- The shelf inside a robot's gripping tool, on which a file box of up to 2 kg slides and rests.
- Datum: z 0 is the box's foot, x 0 the tool's middle, y back from the tool's axis.
- Box: foot 60 x 220, from y -203 to 17 when drawn in.
- Side frames: inner faces at x ±38, each with M3 screws at y 60, -60 and -160, z -3.2, reaching 9 mm inward.
- Back plate: front face at y 89.65, M3 screws at x ±22, z -3.2, reaching 5.9 mm.
- Entry sill: carries the box ahead of y -178, and hangs from two M3 screws at x ±16, y -168.
- A motor lead comes down at x -5, y 70, and runs forward underneath.
- 40 a year.

Twenty newtons of box would let this be thin sheet. The screws in its edges decide otherwise: an M3 thread in a 6.35 mm edge keeps 1.7 mm of metal above and below, while 3 mm plate has no room for one. Threaded edges also save brackets at all eight places, and make the floor a cross-tie for the tool's frames.

It is laser-cut from 6061 plate, 76 x 267.6 mm, then drilled and tapped in a jig. Side threads are 10 mm deep for screws that reach 9.

One window, 40 x 42.6 mm with R8 corners, lets the lead through. It begins at y 31, which is 14 mm behind the box, so the card never slides over its edge. The sill's two threads go right through the plate, and the screws come from below. Anodising gives the box a hard face to slide on.

The part in build123d (millimetres):

```python
"""Tool floor. Here the box's foot lies at z -330, not at z 0; x and y are the brief's."""

from build123d import *

SHEET = 3.04
PLATE = 6.35
PITCH = {2.5: 0.45, 3: 0.5, 4: 0.7, 5: 0.8, 6: 1, 8: 1.25, 10: 1.5, 12: 1.75, 16: 2}  # ISO 261, coarse
TOOL_X = 38
TOOL_REAR = 96
TOOL_LOW = -344
BOX_REAR, BOX_LOW = 17, -330
BACK_Y = TOOL_REAR - PLATE
FLOOR_FRONT = -178
SILL_TAIL = -160
X, Y, Z = Vector(1, 0, 0), Vector(0, 1, 0), Vector(0, 0, 1)
DOWN = (Align.CENTER, Align.CENTER, Align.MAX)
BOTH = (-1, 1)


def spot(at, normal=Z):
    """The place of a hole or screw: on a face, looking out of it."""
    return Plane(Vector(at), z_dir=Vector(normal)).location


def under(spots, depth):
    return [s * Pos(0, 0, -depth) for s in spots]


def drill(spots, d, depth, above=0.5):
    with Locations(*under(spots, -above)):
        Cylinder(d / 2, depth + above, align=DOWN, mode=Mode.SUBTRACT)


def tap(spots, size, depth):
    """A thread through a wall."""
    drill(spots, size, depth + 0.5)


def blind_tap(spots, size, depth):
    """A blind thread, over a core hole that leaves room for the tap."""
    drill(spots, size, depth)
    drill(spots, round(size - PITCH[size], 1), depth + 2 * PITCH[size])


def outline(corners, radius=0):
    """A flat shape through corners (u, v) or (u, v, radius)."""
    with BuildSketch() as shape:
        with BuildLine():
            Polyline(*[c[:2] for c in corners], close=True)
        make_face()
        for c in corners:
            if r := (c[2] if len(c) > 2 else radius):
                fillet(shape.vertices().sort_by_distance((c[0], c[1], 0))[0], r)
    return shape.sketch


def rectangle(u, v, radius=0):
    return outline([(u[0], v[0]), (u[1], v[0]), (u[1], v[1]), (u[0], v[1])], radius)


def along_z(shape, low, high, mode=Mode.ADD):
    extrude(Plane.XY.offset(low) * shape, high - low, dir=Z, mode=mode)


FRAME_SPOTS = [(46, -PLATE / 2), (-12, -PLATE / 2), (-80, -PLATE / 2), (TOOL_REAR - PLATE / 2, -70), (TOOL_REAR - PLATE / 2, -270), (60, BOX_LOW - PLATE / 2), (-60, BOX_LOW - PLATE / 2), (-160, BOX_LOW - PLATE / 2)]
FRAME_SCREWS = [spot((s * (TOOL_X + SHEET), y, z), X * s) for y, z in FRAME_SPOTS for s in BOTH]
BACK_SCREWS = [spot((x, TOOL_REAR, z), Y) for x, z in ((-26, -PLATE / 2), (-4, -PLATE / 2), (-22, BOX_LOW - PLATE / 2), (22, BOX_LOW - PLATE / 2))]
SILL_SCREWS = [spot((s * 16, SILL_TAIL - 8, BOX_LOW - PLATE - 4), -Z) for s in BOTH]


def edge_threads(spots, cover, inside):
    blind_tap([s for s in under(spots, cover) if inside(s.position)], 3, 10)


with BuildPart() as floor:
    along_z(rectangle((-TOOL_X, TOOL_X), (FLOOR_FRONT, BACK_Y)), BOX_LOW - PLATE, BOX_LOW)
    along_z(rectangle((-20, 20), (BOX_REAR + 14, BACK_Y - 16), 8), TOOL_LOW, BOX_LOW, Mode.SUBTRACT)
    tap(under(SILL_SCREWS, 4), 3, PLATE)
    edge_threads(FRAME_SCREWS, SHEET, lambda p: p.Z < BOX_LOW)
    edge_threads(BACK_SCREWS, PLATE, lambda p: p.Z < BOX_LOW)

result = floor.part
```
